- Four posts hold two carriage plates apart in an instrument lift. Two of them also carry a spring plunger that presses a plastic shoe on a guide rod.
- Datum: the post's axis, at the lower plate's top face.
- Plates are 8 mm thick with faces 128 mm apart. M8 × 20 screws come through each.
- The guide rod, 20 mm across, runs parallel to the post at x = 38 mm.
- Plunger: M12 thread, 28 mm long, lying along x at half height with its body's end at x = 0. It pushes with 43 N.
- Shoe: 13.85 mm round, from x = 1 to the rod. It must slide without tipping.
- Weight carried: about 50 N per post.
- Room: 24 mm square. On an outdoor vehicle, but inside a closed column, out of the rain.
- 80 a year.

Half the posts need a cross hole and half don't, but one part made 80 times is simpler than two made 40 times, so every post gets it.

I use 20 mm square bar in 6061. On a round post the 14 mm drill for the shoe would start on a curve; here it starts on a flat. The bar is sawn a little long and both ends are milled square to 128 mm, because its length sets the plates' spacing. The four posts of one lift must match within 0.05 mm. Sawn ends can differ by 0.2 mm, which would tilt a plate by about 0.1° and bind its ball bushes on the guide rods.

The cross hole at mid-height is tapped M12 for the plunger. From the rod's side it opens to 14 mm, 10 mm deep, which guides the shoe's first 9 mm with 0.15 mm of play. This leaves 3 mm of wall on each side of the shoe. The section there is still about 140 mm², so 50 N is nothing.

Both ends are tapped M8, 17 mm deep; the screws use 12 mm of that.

CAD program (CadQuery, mm):

```python
"""Carriage post."""

import cadquery as cq

POST_D = 20
CARRIAGE_POST_L = 128
PLUNGER_D = 12
SHOE_D = 14
SHOE_SEAT = 10
PITCH = {2.5: 0.45, 3: 0.5, 4: 0.7, 5: 0.8, 6: 1, 8: 1.25, 10: 1.5, 12: 1.75}
TAP_DEPTH = {5: 13, 6: 17, 8: 17, 10: 23}


def blind_hole(d):
    """A tapped hole down from z = 0; the tap drill runs on for three pitches and ends in its point."""
    depth = TAP_DEPTH[d]
    core, floor = (d - PITCH[d]) / 2, -depth - 3 * PITCH[d]
    return (
        cq.Workplane("XZ")
        .polyline([(0, 0), (d / 2, 0), (d / 2, -depth), (core, -depth), (core, floor), (0, floor - 0.6 * core)])
        .close()
        .revolve(360, (0, 0, 0), (0, 1, 0))
    )


post = cq.Workplane("XY").rect(POST_D, POST_D).extrude(CARRIAGE_POST_L)
plunger = cq.Workplane("YZ", origin=(0, 0, CARRIAGE_POST_L / 2)).circle(PLUNGER_D / 2).extrude(POST_D, both=True)

# the shoe's guide
shoe = (
    cq.Workplane("XZ", origin=(POST_D / 2, 0, CARRIAGE_POST_L / 2))
    .polyline([(0, 0), (0, SHOE_D / 2), (-SHOE_SEAT, SHOE_D / 2), (-SHOE_SEAT - 0.3 * SHOE_D, 0)])
    .close()
    .revolve(360, (0, 0, 0), (1, 0, 0))
)

result = (
    post.cut(plunger)
    .cut(shoe)
    .cut(blind_hole(8).rotate((0, 0, 0), (1, 0, 0), 180))
    .cut(blind_hole(8).translate((0, 0, CARRIAGE_POST_L)))
)
```
